This cover closes the top of a hotel robot and holds its touchscreen. It must come off from above, whatever the doors below are doing. Datum: the robot's middle on the floor; y ahead.

- Tray below: M4 nuts at x ±100, y −140 and 36, z 932.
- Screen 233 × 146 × 6 mm, under a bezel 243 × 198 × 2 mm; both centred at y −52 and tilted 2° towards the user at −y. The bezel has magnets under it, 8 mm across and 2 mm high, at ±70 and ±88 mm from its centre. A socket 40 × 10 × 7 mm stands under the screen, 20 to 30 mm ahead of its centre.
- Fingerprint reader: M12 barrel, at y −207, facing the user.
- Shells and door below: top edges at z 894 on the sides and 930 in front and behind, with a slope between y ±173 and ±205; inner faces 7 mm inside a 420 × 490 mm plan, whose sides are crowned to a radius of 4,000 mm, its ends to 1,800 mm, and its corners rounded to 74 mm. The door's ribs reach 9 mm further in.
- 200 N pushes on cap, shells and door.
- Height limit 1,100 mm; 4,000 a year.

The cap needs a good visible surface, two stepped seats and hidden screws. A 3 mm ABS moulding, drawn upward, gives all of them.

A raised band carries the screen at 2° and peaks at 975 mm. Screen and bezel lie in two stepped recesses. The bezel is 52 mm longer than the screen, so a strip stays free ahead of it and behind. There four wells reach down to the tray for M4 screws, and four pockets take the magnets' partners. Lift the bezel, and the screws are in sight; no door has to move.

The shells' upper edges would bend inward under a push. Ten ribs of the cap therefore reach 8 mm below the seam and stand 0.4 mm behind their neighbours: six behind the shells and four behind the door's top rib. Their tips are slanted, to find their way in as the cap is lowered.

The four ribs at the sides have only 0.25° of draft on each face. They grow from 1.2 mm at the tip to 1.7 mm at the roof, 60 mm higher: 57% of the wall, where 60% is the usual limit. With the 0.6° of the other six, which are less than half as deep, they would reach 2.5 mm, or 82%, and sink marks would show outside. So that they still let go of the mould, their slots in it are polished along the draw.

The reader sits on the band's slope towards the user. Its 12.2 mm hole is not in line with the mould's draw, so it is drilled.

The part in CadQuery (millimetres):

```python
"""Top cap. It is screwed down through four wells under the screen's bezel, and comes off whatever the doors do."""

import math
import cadquery as cq

WIDTH, LENGTH, HEIGHT = 420, 490, 975
SIDE_R, END_R, CORNER_R = 4000, 1800, 74
WALL, SEAM = 3, 0.6  # the moulding's wall; play of screen and bezel in their recesses
RIB_DRAFT = 0.6
WELL_D, WELL_FLOOR, WELL_DRAFT = 8.6, 2, 1.5  # screw wells
CLEAR = {3: 3.4, 4: 4.5, 5: 5.5, 6: 6.6, 8: 9}  # ISO 273 clearance holes
TOWER_INSET, SPLIT_Y = 4, 173
CAP_SEAM_Z, DOOR_TOP, DOOR_SHOULDER, DOOR_SHOULDER_R = 894, 930, 32, 30
DOOR_RIB_H = 9
CAP_EDGE_Z, CAP_EDGE_R, CAP_SHOULDER_Z, CAP_SHOULDER_INSET = 948, 5, 958, 66
BAND_W, BAND_FOOT_Z, BAND_Y = 258, 945, (-238, -170, 60, 237)  # raised band: foot, brow, ridge, foot
BAND_BLEND, FLANK_SLOPE, FLANK_BLEND = 80, 24, 30
SCREEN_Y = -52
SCREEN_TILT = 2
SCREEN = (233, 146, 6)  # 10.1 inch module
BEZEL = (243, 198, 2)
MAGNET, MAGNET_PITCH, MAGNET_GAP = (8, 2), (140, 176), 0.1  # four pairs hold the bezel
CAP_SCREWS = [(x, SCREEN_Y + y) for x in (-100, 100) for y in (-88, 88)]
TONGUE_W, TONGUE_T, TONGUE_DROP, TONGUE_PLAY = 8, 1.2, 8, 0.4  # reach from the cap behind shells and door
SHELL_TONGUES, DOOR_TONGUES = (-100, 100), (-85, -35, 35, 85)
SIDE_TONGUE_DRAFT = 0.25  # these four are 60 deep: more draft would make their roots too thick, and sink marks would show
READER_Y, READER_HOLE = -207, 12.2
TOP_TRAY_Z = 932
X, Y, Z = cq.Vector(1, 0, 0), cq.Vector(0, 1, 0), cq.Vector(0, 0, 1)
SIDES = (1, -1)
FAR = 1200


def tan(degrees):
    return math.tan(math.radians(degrees))


def rounds(points, way, d, length, draft):
    """Round forms that start at the points with diameter d, and widen along way by the draft."""
    return cq.Compound.makeCompound(
        [cq.Solid.makeCone(d / 2, d / 2 + length * tan(draft), length, point, way) for point in points]
    )


def grid(dx, dy, x=0, y=0):
    """The corners of a rectangle about x, y."""
    return [(x + sx * dx / 2, y + sy * dy / 2) for sy in SIDES for sx in SIDES]


def through(plane, points):
    """Runs a polygon right through, to both sides of the plane."""
    return cq.Workplane(plane).workplane(offset=-FAR).polyline(points).close().extrude(2 * FAR)


SIDE_CENTRE, END_CENTRE = cq.Vector(WIDTH / 2 - SIDE_R, 0, 0), cq.Vector(0, LENGTH / 2 - END_R, 0)


def corner_centre():
    """Centre of the corner arc that is tangent to the crowns of side and end."""
    a, b, between = SIDE_R - CORNER_R, END_R - CORNER_R, END_CENTRE - SIDE_CENTRE
    along = (a * a - b * b + between.Length**2) / (2 * between.Length)
    way = between.normalized()
    return SIDE_CENTRE + way * along + Z.cross(way) * math.sqrt(a * a - along * along)


CORNER = corner_centre()


def plan(z, inset):
    r = CORNER_R - inset
    side, end = [CORNER + (CORNER - centre).normalized() * r for centre in (SIDE_CENTRE, END_CENTRE)]
    tip = CORNER + (X + Y).normalized() * r
    shape = cq.Workplane("XY", origin=(0, 0, z)).moveTo(side.x, -side.y)
    for s in SIDES:
        shape = (
            shape.threePointArc((s * (WIDTH / 2 - inset), 0), (s * side.x, s * side.y))
            .threePointArc((s * tip.x, s * tip.y), (s * end.x, s * end.y))
            .threePointArc((0, s * (LENGTH / 2 - inset)), (-s * end.x, s * end.y))
            .threePointArc((-s * tip.x, s * tip.y), (-s * side.x, s * side.y))
        )
    return shape.close().val()


def hull(*rows):
    """The plan lofted through rows of (height, inset)."""
    return cq.Workplane(obj=cq.Solid.makeLoft([plan(z, inset) for z, inset in rows], True))


def above_seam(lift):
    """All that lies above the cap's seam, which rises from the sides over the door and the front shell."""
    y0, z0, z1 = SPLIT_Y - 0.4 * lift, CAP_SEAM_Z + lift, DOOR_TOP + lift
    half = [(y0, z0), (y0 + DOOR_SHOULDER, z1), (LENGTH, z1), (LENGTH, FAR)]
    return (
        through("YZ", half + [(-y, z) for y, z in half[::-1]])
        .edges("|X")
        .filter(lambda e: abs(e.Center().y) < LENGTH - 1 and e.Center().z > z1 - 1)
        .fillet(DOOR_SHOULDER_R + lift)
    )


def band_z(y):
    return HEIGHT - (BAND_Y[2] - 10 - y) * tan(SCREEN_TILT)


SCREEN_PLANE = cq.Plane(
    origin=(0, SCREEN_Y, band_z(SCREEN_Y)), xDir=(1, 0, 0), normal=(0, -tan(SCREEN_TILT), 1)
)
BROW = cq.Vector(0, BAND_Y[1] - BAND_Y[0], band_z(BAND_Y[1]) - BAND_FOOT_Z)
READER_PLANE = cq.Plane(
    origin=cq.Vector(0, BAND_Y[0], BAND_FOOT_Z) + BROW * ((READER_Y - BAND_Y[0]) / BROW.y),
    xDir=X,
    normal=X.cross(BROW),
)
MAGNET_SEATS = [
    SCREEN_PLANE.toWorldCoords((x, y, -BEZEL[2] - 2 * MAGNET[1] - MAGNET_GAP)) for x, y in grid(*MAGNET_PITCH)
]


def band_form(depth):
    """The raised band that runs over the cap and carries the screen."""
    foot, brow, ridge, heel = BAND_Y
    low = BAND_FOOT_Z - depth
    apex = HEIGHT + BAND_W / 2 * tan(FLANK_SLOPE) - depth / math.cos(math.radians(FLANK_SLOPE))
    eaves = apex - WIDTH * tan(FLANK_SLOPE)
    return (
        through("YZ", [(foot, low), (heel, low), (ridge, band_z(ridge) - depth), (brow, band_z(brow) - depth)])
        .edges("|X")
        .filter(lambda e: e.Center().z > low + 1)
        .fillet(BAND_BLEND)
        .intersect(through("XZ", [(-WIDTH, eaves), (WIDTH, eaves), (0, apex)]))
        .edges()
        .filter(lambda e: abs(e.Center().x) > BAND_W / 4 and e.Center().z > low + 1)
        .fillet(FLANK_BLEND - depth)
        .intersect(hull((low, TOWER_INSET + CAP_EDGE_R), (HEIGHT + 1 - depth, CAP_SHOULDER_INSET)))
    )


def recess(w, l, r, sink):
    """A drafted recess with rounded corners, whose floor lies sink below the screen's plane."""
    height = 20
    spread = height * tan(4)
    floor = cq.Sketch().rect(w, l).vertices().fillet(r)
    mouth = cq.Sketch().rect(w + 2 * spread, l + 2 * spread).vertices().fillet(r + spread)
    return (
        cq.Workplane(SCREEN_PLANE)
        .workplane(offset=-sink)
        .placeSketch(floor, mouth.moved(cq.Location(cq.Vector(0, 0, height))))
        .loft()
    )


def cap_form(depth):
    """The cap as a full body. depth: how far inside the skin it lies."""
    inset = TOWER_INSET + depth
    form = (
        hull(
            (CAP_SEAM_Z - 20, inset - 0.7),
            (CAP_EDGE_Z - 0.85 * depth, inset + 0.7),
            (CAP_SHOULDER_Z - depth, CAP_SHOULDER_INSET),
        )
        .edges()
        .filter(lambda e: CAP_EDGE_Z - WALL <= e.Center().z <= CAP_EDGE_Z + 0.5)
        .fillet(CAP_EDGE_R - depth)
        .union(band_form(depth))
    )
    for (w, l, _), sink in ((BEZEL, BEZEL[2]), (SCREEN, BEZEL[2] + SCREEN[2])):
        form = form.cut(recess(w + SEAM + 1.8 * depth, l + SEAM + 1.8 * depth, 4 + 0.9 * depth, sink + depth))

    well_z = TOP_TRAY_Z + WELL_FLOOR * (1 - depth / WALL)
    wells = rounds([cq.Vector(x, y, well_z) for x, y in CAP_SCREWS], Z, WELL_D + 1.4 * depth, 50, WELL_DRAFT)
    up = SCREEN_PLANE.zDir
    seats = [seat - up * (WELL_FLOOR * depth / WALL) for seat in MAGNET_SEATS]
    return form.cut(wells).cut(rounds(seats, up, MAGNET[0] + 0.2 + 1.4 * depth, 20, 4))


def tongue(centre, radius, along, seam, behind=0, draft=RIB_DRAFT):
    """A rib inside the cap that reaches down, with a lead-in, behind the skin of a crowned face"""
    middle, lean = centre.normalized() * -1, along / radius
    out = middle * math.sqrt(1 - lean**2) + Z.cross(middle) * lean
    tip = centre + out * (radius - TOWER_INSET - WALL - behind - TONGUE_PLAY) + Z * (seam - TONGUE_DROP)
    reach = behind + WALL + 1
    length, height = reach + TONGUE_W, CAP_SHOULDER_Z - tip.z
    spread = height * tan(draft)
    return (
        cq.Workplane(cq.Plane(tip + out * ((reach - TONGUE_W) / 2), out, Z))
        .rect(length, TONGUE_T)
        .workplane(offset=height)
        .rect(length + 2 * spread, TONGUE_T + 2 * spread)
        .loft(ruled=True)
        .cut(
            through(
                cq.Plane(tip, out, out.cross(Z)),
                [(-2.5, -1), (-0.1, 2.5), (0, TONGUE_DROP + 1), (2 * reach, TONGUE_DROP + 1), (2 * reach, -1)],
            )
        )
    )


drilled = True

sides_and_front = (
    (SIDE_CENTRE, SIDE_R, CAP_SEAM_Z, SIDE_TONGUE_DRAFT),
    (SIDE_CENTRE * -1, SIDE_R, CAP_SEAM_Z, SIDE_TONGUE_DRAFT),
    (END_CENTRE, END_R, DOOR_TOP, RIB_DRAFT),
)
tongues = [
    tongue(centre, radius, along, seam, draft=draft)
    for centre, radius, seam, draft in sides_and_front
    for along in SHELL_TONGUES
]
tongues += [
    tongue(END_CENTRE * -1, END_R, along, DOOR_TOP, DOOR_RIB_H) for along in DOOR_TONGUES
]  # back up the shut door's top rib
tongues = cq.Workplane(
    obj=cq.Compound.makeCompound([solid for rib in tongues for solid in rib.solids().vals()])
).intersect(cap_form(WALL - 1))

cap = (
    cap_form(0)
    .cut(cap_form(WALL))
    .intersect(above_seam(1))
    .union(tongues)
    .cut(
        cq.Workplane("XY", origin=(0, 0, TOP_TRAY_Z))
        .pushPoints(CAP_SCREWS)
        .circle(CLEAR[4] / 2)
        .extrude(WALL)
    )
    .cut(
        cq.Workplane("XY", origin=(0, SCREEN_Y, 0))
        .rect(SCREEN[0] - 20, SCREEN[1] - 20)
        .extrude(FAR)
        .edges("|Z")
        .fillet(8)
    )
)
if drilled:
    cap = cap.cut(cq.Workplane(READER_PLANE).workplane(offset=2).circle(READER_HOLE / 2).extrude(-8))

result = cap
```
